This is the middle section of an underwater thruster. It holds the motor's stator and joins the two end pieces. It is filled with oil at 0.25 bar above the sea.

From its rear end, in mm: the stator, 120.09 outside, fills 50 to 150 and has no fixing but its fit. Its windings stand out 14 further forward, 108 across at most. It must stay tight when the housing is 40 K warmer than at assembly. The end pieces enter 36 deep at each end, 121.2 across for the outer 14 and then 119.8 with O-rings, and their shoulders are 280 apart. Four radial M5 screws hold each, 10 from the end. A clamp band of 140 bore grips the outside from 200 forward. A 5 mm dowel, standing out 4.5, enters at 260; allow for it 30° to either side of a zinc anode, 36 across on an M5 screw, at 176.

The dowel takes 500 N of thrust and 12 N·m. Forty are needed yearly.

Oil balances the sea, so the wall is set by the stator, screws and clamp, not by depth. The housing is 6061-T6, turned from tube, 140 mm outside and 120 mm in the bore. It carries the motor's heat to the water, and is hard anodised and painted outside. The anode's thread is masked and stays bare, because the coating insulates and the anode protects the housing only through bare metal.

The stator is shrunk in with 0.09 mm. At 40 K the aluminium outgrows the steel by 11 × 10⁻⁶ × 40 × 120 = 0.05 mm, so it still grips. A step in the bore at 150 mm stops the stator when it goes in.

That step leaves a 14 mm wall as far as 240 mm, and the anode sits there. Its spot face is 2.5 mm deep and its flat-bottomed hole 9 mm, which leaves 2.5 mm to the oil.

Both mouths are 0.7 mm wider in radius for 15 mm, so the O-rings pass the screw holes unsqueezed. Two blind dowel holes, 5 mm deep, let one housing serve either side. Dowel pressure is about 24 MPa.

The model, in OpenSCAD:

```openscad
// Pod housing.

$fn = 96;
BODY_FN = 360;

PITCH = 0.8;      // M5
CLEARANCE = 5.5;  // M5
SINK = 0.3;       // countersunk heads lie this far under the face
eps = 1;          // cutters start this far outside the face

ANODE_D = 36;
ANODE_THREAD = 7.5;
POD_D = 140;
POD_R = POD_D / 2;
POD_BORE_R = 60;
HOUSING_L = 280;
SPIGOT_L = 36;
POD_ANGLES = [45:90:315];
POD_SCREW_IN = 10;
POD_RELIEF = 0.7;  // the O-rings pass the screw holes unsqueezed
POD_RELIEF_L = 15;
STATOR_Z = [50, 150];
POD_PLUG_RISE = 30;
POD_ANODE_Z = 176;
POD_ANODE_DEPTH = 9;  // its screw's hole has a flat bottom, which leaves a wall to the oil
BAND_Z = [200, 320];
DOWEL_D = 5;
DOWEL_OUT = 4.5;

HEAD_START = HOUSING_L - SPIGOT_L;
SPOT_R = POD_R - 2.5;

function reverse(list) = [for (i = [len(list) - 1:-1:0]) list[i]];

// Profiles run from the low end to the high end, in [radius, z].
HOUSING_OUT = [
    [POD_R - 0.5, 0],
    [POD_R, 0.5],
    [POD_R, HOUSING_L - 0.5],
    [POD_R - 0.5, HOUSING_L]
];
POD_MOUTH = [
    [POD_BORE_R + POD_RELIEF + 0.5, 0],
    [POD_BORE_R + POD_RELIEF, 0.5],
    [POD_BORE_R + POD_RELIEF, POD_RELIEF_L],
    [POD_BORE_R, POD_RELIEF_L + 3]
];
HOUSING_IN = concat(
    POD_MOUTH,
    [
        [POD_BORE_R, STATOR_Z[1]],
        [56, STATOR_Z[1]],
        [56, HEAD_START - 4],
        [POD_BORE_R, HEAD_START - 4]
    ],
    [for (p = reverse(POD_MOUTH)) [p[0], HOUSING_L - p[1]]]
);

// A drilled hole with a flat bottom.
module hole(d, depth) {
    translate([0, 0, -eps])
        cylinder(d = d, h = depth + eps);
}

// A clearance hole for a countersunk screw of size m.
module clear(m, depth) {
    r = CLEARANCE / 2;
    mouth = (2.24 * m + 2 * SINK) / 2;
    rotate_extrude()
        polygon([
            [0, -eps], [mouth, -eps], [mouth, 0],
            [r, mouth - r], [r, depth], [0, depth]
        ]);
}

// A tapped hole; the thread is plain, at its major diameter.
module tapped(m, thread, depth) {
    r = (m - PITCH) / 2;
    rotate_extrude()
        polygon([
            [0, -eps], [m / 2, -eps], [m / 2, thread],
            [r, thread], [r, depth], [0, depth]
        ]);
}

// Holes that point at the Z axis.
module radial(radius, z, angles) {
    for (a = angles)
        rotate([0, 0, a])
            translate([radius, 0, z])
                rotate([0, -90, 0])
                    children();
}

module pod_screws(z) {
    radial(POD_R, z, POD_ANGLES)
        clear(5, POD_R - POD_BORE_R + 3);
}

difference() {
    rotate_extrude($fn = BODY_FN)
        polygon(concat(HOUSING_OUT, reverse(HOUSING_IN)));

    pod_screws(POD_SCREW_IN);
    pod_screws(HOUSING_L - POD_SCREW_IN);

    // one blind dowel hole for each side
    radial(POD_R, (BAND_Z[0] + BAND_Z[1]) / 2, [-POD_PLUG_RISE, POD_PLUG_RISE])
        hole(DOWEL_D + 0.2, DOWEL_OUT + 0.5);

    // anode spot face and its screw's hole
    radial(POD_R, POD_ANODE_Z, [0])
        hole(ANODE_D + 1, POD_R - SPOT_R);
    radial(SPOT_R, POD_ANODE_Z, [0])
        tapped(5, ANODE_THREAD, POD_ANODE_DEPTH);
}
```
